- Links an air cylinder to the sliding plate of a gripper jaw.
- Datum: the plate's flat top, at the middle of the lug. The plate is aluminium, 12 thick, and is reached from below before it is hung up.
- Push rod: steel, 25 mm across, M12 thread in its end, running along x with its axis 50 above the plate.
- The cylinder pulls with up to 1.0 kN and pushes with up to 1.2 kN, once each for every pack.
- A frame member passes 100 above the plate, so nothing may stand higher.
- The rod must be unscrewed from the far side with the gripper assembled.
- Two in each gripper: 2,000 a year.

A plain block is enough: 30 along the rod, 50 wide and 68 high, sawn from 6061-T6 tooling plate, milled and anodised. Its top stays 32 under the frame.

A hole of 13.5 crosses it 50 above the foot. The rod's end bears flat on one side and an M12 x 50 comes through from the other, with 20 mm in the rod. The block is clamped between them, so pull and push both pass without play. The clearance in the hole takes up small errors of line.

Two M8 threads in the foot, 15 either side of the middle, take screws from below. The push tips the block with 1.2 x 50 = 60 N m over half its depth of 15 mm. That is 4 kN, or 2 kN a screw, far below an M8's preload. The threads are 21 deep, so 18 mm of screw hold in the softer metal.

The part in CadQuery (millimetres):

```python
"""Drive lug."""

import math
import cadquery as cq

PITCH = {3: 0.5, 4: 0.7, 5: 0.8, 6: 1, 8: 1.25, 10: 1.5, 12: 1.75, 16: 2, 20: 2.5, 24: 3}
CLEARANCE = {3: 3.4, 4: 4.5, 5: 5.5, 6: 6.6, 8: 9, 10: 11, 12: 13.5, 16: 17.5, 20: 22, 24: 26}
CENTRE = ((0, 0),)
SLIDE_Z = -150
AIR_Z = -100
LUG = (30, 50, 68)
# thread, screw length, clamped thickness, places
LUG_BOLTS, PUSH_BOLT = (8, 30, 12, ((0, -15), (0, 15))), (12, 50, 30, CENTRE)


def drilled_for(plane, bolts):
    size, length, grip, points = bolts
    return plane.pushPoints(points).circle(CLEARANCE[size] / 2).extrude(-(grip + 1))


def tapped_for(plane, bolts):
    """What the tapped holes take away: threads have a deeper core hole."""
    size, length, grip, points = bolts
    pitch = PITCH[size]
    depth = math.ceil(length - grip + 2 * pitch)
    thread = plane.pushPoints(points).circle(size / 2).extrude(-depth)
    core = plane.pushPoints(points).circle((size - pitch) / 2).extrude(-depth - 2 * pitch)
    return thread.union(core)


bottom = cq.Workplane(cq.Plane((0, 0, 0), (1, 0, 0), (0, 0, -1)))
front = cq.Workplane("YZ", origin=(LUG[0] / 2, 0, AIR_Z - SLIDE_Z))

block = (
    cq.Workplane("XY")
    .box(*LUG, centered=(True, True, False))
    .cut(drilled_for(front, PUSH_BOLT))
    .cut(tapped_for(bottom, LUG_BOLTS))
)

result = block
```
